In a small salt water cell, two metal plates must stay apart and wet. Design what goes between them. Datum: top of the tank's cap, y up, x across; all upright edges lean 15°, lower end toward -x.

- Plates: 17 x 14.4 mm and 15.3 x 12.7 mm, both centred at y = -14. They are held 0.8 apart and pressed lightly together.
- The pocket round them is 17.4 wide, from y = -21.4 to -6.6, open at the foot from x = -5.1 to 5.1. Below y = -23.6 the walls before and behind it have a notch 5.8 wide, centred at x = -2.2. These x values are before the lean.
- Brine stands no lower than y = -23.3, below the plates, and has to be brought up to them. The tank's floor is at y = -41.
- It must pass ions, not electrons, and survive four hours' use.
- 30,000 a year, plus refills; pennies each.

Felt does both jobs, provided that its fibre wets: it insulates, and it lifts brine. Plain polyester or polypropylene felt and greasy wool shed water and would leave the plates dry, so it must be ordered as viscose felt without a water-repellent finish. That easily lifts brine the 16.6 mm from its lowest level to the felt's top edge, and the cell needs no other means of wetting. I take 1 mm felt for the 0.8 gap. The 0.2 of squeeze keeps it in touch with both plates.

The body is 17.2 x 14.6, 0.1 inside the pocket all round. It covers the larger plate by 0.1 and the smaller by almost 1 mm on every side, so the edges can't meet.

The brine can stand 1.9 mm below the pocket, so a tongue 5 wide runs down into the notch, to y = -26. It still dips in by 2.7 at the lowest level. Its sides follow the 15° lean, as do the body's.

A flat outline from roll goods suits a steel-rule die, which costs little and cuts refills as well. Corners of 0.8 mm radius are easy to bend into the rule.

CAD program (build123d, mm):

```python
"""Separator."""

import math
from build123d import *

CELL_SLANT = 15
WICK_X, WICK_W, WICK_Y = -2.2, 5, -26
PACK_W, PACK_Y0, PACK_Y1 = 17.4, -21.4, -6.6
FELT_T = 1


def tan(degrees):
    return math.tan(math.radians(degrees))


def figure(corners, radius=0, inset=0):
    """A polygon, drawn in by inset, with its corners rounded."""
    with BuildSketch() as outline:
        Polygon(*corners, align=None)
        if inset:
            offset(amount=-inset, kind=Kind.INTERSECTION)
        if radius:
            fillet(outline.vertices(), radius)
    return outline.sketch


def slanted(corners):
    return [(x + y * tan(CELL_SLANT), y) for x, y in corners]


def strip(width, low, high, x=0, radius=0):
    """A band that runs along the cassette's slant."""
    return figure(slanted([(x - width / 2, low), (x + width / 2, low), (x + width / 2, high), (x - width / 2, high)]), radius)


def pack_outline(inset):
    return strip(PACK_W - 2 * inset, PACK_Y0 + inset, PACK_Y1 - inset, radius=0.8)


def separator_outline():
    with BuildSketch() as outline:
        add([pack_outline(0.1), strip(WICK_W, WICK_Y, PACK_Y0 + 3, WICK_X, 0.8)])
    return outline.sketch


with BuildPart() as felt:
    extrude(separator_outline(), FELT_T)

result = felt.part
```
